Below the focusing lens of our laser cutter, beam and air leave together through a nozzle. The air keeps flames and smoke away from the lens.

Datum is the flat lower face of the lens barrel, 24 mm across:
- The barrel has an M12 x 1 thread, 4.5 mm deep. Above that it opens to a 16 mm bore.
- The lens's flat face is 28 mm above the datum, and the beam comes to its focus 21 mm below. Allow for a beam 10 mm wide at the lens.
- Keep 5 mm between nozzle and focus, so that it clears the work.

The pump gives up to 30 l/min, and 1.5 bar if the outlet is blocked. The tip gets hot spatter and reflected laser light, and users unscrew it for cleaning. Plan for 15,000 a year.

Focus at 21 mm and a 5 mm gap put the tip 16 mm below the barrel.

The outlet is 2.5 mm. There the beam has narrowed to 10 x 5 / 49 = 1.0 mm, so it passes with room for small errors of alignment. At 30 l/min the air would leave at about 100 m/s (500,000 mm³/s through 4.9 mm²).

Further up the beam is wider, so the bore steps to 5 mm and then 8 mm. At the top of the narrow part the beam is still only about 2 mm. Plain drills make these steps, and no tapered reamer is needed.

Outside, a cone runs from 16 mm down to 4.4 mm and leaves almost 1 mm of wall at the tip. The 16 mm shoulder seats on the barrel, and a relief groove beside it lets the thread run out, so it seats fully.

Brass C360 turns quickly, reflects the infrared beam, needs no coating and unscrews from aluminium without seizing.

Users turn it with a 14 mm spanner, on two flats that start at the shoulder and run out in the cone 5.2 mm below. Without them there would be too little to turn it by: a smooth rim 3 mm high, above a cone that fingers slip off. The flats still leave 1 mm of shoulder outside the thread.

The model, in FreeCAD:

```python
"""Nozzle, upright about the z axis: the barrel's lower face, the datum, is at z = 124, and the tip at z = 108."""

import math
import FreeCAD as App
import Part
from FreeCAD import Vector

TIP_Z = 108
BARREL_Z0 = 124
NOZZLE_THREAD, NOZZLE_Z1 = 12, BARREL_Z0 + 4.5  # M12 x 1


def revolved(points):
    """A profile of (r, z), revolved about the z axis."""
    corners = [Vector(r, 0, z) for r, z in points]
    face = Part.Face(Part.makePolygon(corners + corners[:1]))
    return face.revolve(Vector(0, 0, 0), Vector(0, 0, 1), 360)


DRILL_POINT = math.tan(math.radians(31))
NOZZLE_CONE = [(2.2, TIP_Z), (8, BARREL_Z0 - 3), (8, BARREL_Z0)]
NOZZLE_BORES = [(8, BARREL_Z0 - 5), (5, TIP_Z + 5), (2.5, TIP_Z)]  # drills, each to the height at which its point begins
NOZZLE_NECK = (NOZZLE_THREAD / 2 - 0.7, 1.8)  # the thread's relief: radius and width
NOZZLE_FLATS = 14  # across the two flats for a spanner

neck, relief = NOZZLE_NECK
spigot = [
    (neck, BARREL_Z0),
    (neck, BARREL_Z0 + relief),
    (NOZZLE_THREAD / 2, BARREL_Z0 + relief),
    (NOZZLE_THREAD / 2, NOZZLE_Z1),
    (NOZZLE_BORES[0][0] / 2, NOZZLE_Z1),
]
steps = []
for (d, z), (next_d, _) in zip(NOZZLE_BORES, NOZZLE_BORES[1:]):
    steps += [(d / 2, z), (next_d / 2, z - (d - next_d) / 2 * DRILL_POINT)]
nozzle = revolved(NOZZLE_CONE + spigot + steps + [(NOZZLE_BORES[-1][0] / 2, TIP_Z)])

# the flats run from the shoulder down and out into the cone; the thread is narrower and stays whole
between_flats = Part.makeBox(2 * NOZZLE_THREAD, NOZZLE_FLATS, 2 * BARREL_Z0, Vector(-NOZZLE_THREAD, -NOZZLE_FLATS / 2, 0))
nozzle = nozzle.common(between_flats).Solids[0]

result = nozzle
Part.show(result)
```
